- Closes the turning gap of a robot wrist joint against dust and crumbs.
- The gap is 2 mm wide, between two faces 80 mm across; one turns against the other at up to 240°/s, both ways.
- Inside the gap a collar 70 mm across turns with one of them. The outer 1.5 mm of that face is the end of a silicone band.
- Behind the collar lies the reducer's bearing, which has a seal of its own.
- The ring goes on along the axis, over the collar, before the next link is fitted.
- It may touch either face and must not need grease, squeal or wear the paint.
- Nothing may stand out past the 80 mm.
- Dry indoor air; no load.
- 600 a year.

Acetal runs dry against metal and paint. The silicone may grip it, but band and collar turn together, so the ring then rides along with them and slides on the other face. At 240°/s the rim moves at only 0.17 m/s, so wear is slight. A flat ring needs no mould: it is laser cut from 1.5 mm sheet.

That thickness leaves 0.25 mm on each side in the 2 mm gap, so the ring floats and can't bind. The 70.4 bore has 0.2 mm of play round the collar, which carries and centres it. The ring can stay closed, without a slit, because it slides over the collar before the link goes on.

Outside it is 79.4 mm across, 0.3 mm below the joint's surface all round. Even pushed 0.2 mm off centre it doesn't stand out. It keeps out crumbs over 0.5 mm. Finer dust gets past it, because a ring that lies on one face leaves 0.5 mm open at the other: against that dust it falls short, and the bearing's own seal has to stop it. Nor is it a seal against water. To close the gap to dust too, a ring of soft foam 1 mm thick, 70.4 mm inside and 77 mm outside, must be glued to the side that looks at the collar's face. Squeezed to 0.5 mm, it turns with that face and holds the acetal lightly against the other, where it slides; pressed with 10 N, it drags by only about 0.1 N m.

The part in FreeCAD (millimetres):

```python
"""Small gap ring."""

import FreeCAD as App
import Part
from FreeCAD import Vector

r = 40
gear = 72
collar = gear - 2


def rod(d, z0, z1):
    return Part.makeCylinder(d / 2, z1 - z0, Vector(0, 0, z0))


def ring(outer, inner, z0, z1):
    return rod(outer, z0, z1).cut(rod(inner, z0, z1))


result = ring(2 * r - 0.6, collar + 0.4, 0, 1.5)
Part.show(result)
```
